- Closes a gas oven from below, carries its 2 kW burner and lets in all its air.
- Datum: centreline (x), cooker's front face (y), floor (z). Top surface at z = 289.
- Neighbours: side walls 430 apart, reaching down to z = 275; front frame at y = 36; back wall at y = 456.
- Burner: a 22 mm tube lying along the centreline from y = 60 to 448. Flame holes line both sides from y = 115 to 331. Its two primary air holes, 12 mm wide, face up and down at y = 430. One 4.2 mm tapping screw from above holds it at y = 70.
- Thermocouple: upright, M8, at x = 17, y = 322, clamped by a nut.
- Two flues above have about 2090 mm² in all.
- Environment: flames directly above, cool air below.
- Quantity: 60,000 a year.

Air has to reach the burner in two places, at the flames and at the primary air holes, and the thermocouple needs solid sheet between them. So there are two slots on the centreline, from y = 99 to 306 and from 338 to 440. The 32 mm bridge between them holds the thermocouple in an 8.4 mm hole.

Both slots are 36 mm wide, so 7 mm shows on each side of the tube. From the slot's edge to the tube's flank it is 10 mm. Over both sides that leaves about 6,200 mm², some three times the flues, so the slots do not throttle the draught.

The sheet is 0.7 mm enamelled DC01, blanked and folded. Its four edges turn down 14 mm, which stiffens it and gives laps for spot welds to the walls.

The burner's screw bites in a hole with a drawn collar, because 0.7 mm alone gives a thread little hold. It lies 29 mm in front of the first slot.

CAD program (FreeCAD, mm):

```python
"""Cavity bottom."""

import FreeCAD as App
import Part
from FreeCAD import Vector

SKIN = 0.7
PLATE = 1.0
DRAWN = 3.5
COLLAR = 0.9
COLLAR_WALL = 0.48  # of the sheet's thickness, round a drawn hole
ENAMEL_ROOM = 0.3  # by which the coat narrows a hole
FRAME_Y = 35
LAP = 14
SIDE_Y0 = FRAME_Y + PLATE
FLAT_L = 20
OVEN_W = 430
OVEN_Z0 = 289
OVEN_BACK = 456
BURNER_D = 22
BURNER_TIP = 60
FLAME_Y = 115
FLAME_PITCH = 9
FLAME_HOLES = 25
AIR_SLOT = 36
AIR_SLOT_YS = ((99, 306), (338, 440))
PROBE_X = BURNER_D / 2 + 6
PROBE_Y = FLAME_Y + (FLAME_HOLES - 2) * FLAME_PITCH
PROBE = (PROBE_X, PROBE_Y)
BURNER_SCREW = (0, BURNER_TIP + FLAT_L / 2)


def block(w, length, h, r):
    """Block on z = 0 with its top edges at -x and +x rounded."""
    box = Part.makeBox(w, length, h, Vector(-w / 2, -length / 2, 0))
    edges = [
        e
        for e in box.Edges
        if e.CenterOfMass.z > h - 0.01 and abs(e.CenterOfMass.x) > w / 2 - 0.01
    ]
    return box.makeFillet(r, edges)


def fold(w, length, t, rim):
    """Sheet with its edges at -x and +x folded down to z = 0, bent at an inside radius of t."""
    outer = block(w, length, rim, 2 * t)
    inner = block(w - 2 * t, length, rim - t, t)
    return outer.cut(inner)


def flanged(w, h, t, rim):
    """A w x h panel with its edges folded down to z = 0."""
    relief = 2 * t + 0.3
    sides = fold(w, h - 2 * relief, t, rim)
    ends = fold(h, w - 2 * relief, t, rim).rotated(Vector(0, 0, 0), Vector(0, 0, 1), 90)
    return sides.fuse(ends).removeSplitter()


bottom = flanged(OVEN_W, OVEN_BACK - SIDE_Y0, SKIN, LAP).translated(
    Vector(0, (SIDE_Y0 + OVEN_BACK) / 2, OVEN_Z0 - LAP)
)

for y0, y1 in AIR_SLOT_YS:  # they let air in under the burner
    slot = Part.makeBox(AIR_SLOT, y1 - y0, 4, Vector(-AIR_SLOT / 2, y0, OVEN_Z0 - 2))
    upright = [e for e in slot.Edges if abs(e.CenterOfMass.z - OVEN_Z0) < 0.01]
    bottom = bottom.cut(slot.makeFillet(10, upright))

# Pilot hole with a collar, for a tapping screw
collar = Part.makeCylinder(
    DRAWN / 2 + COLLAR_WALL * SKIN,
    COLLAR,
    Vector(*BURNER_SCREW, OVEN_Z0 - SKIN - COLLAR),
)
bottom = bottom.fuse(collar)

for point, d in ((PROBE, 8.1 + ENAMEL_ROOM), (BURNER_SCREW, DRAWN)):
    bottom = bottom.cut(Part.makeCylinder(d / 2, LAP + 1, Vector(*point, OVEN_Z0 - LAP)))

result = bottom.removeSplitter()
Part.show(result)
```
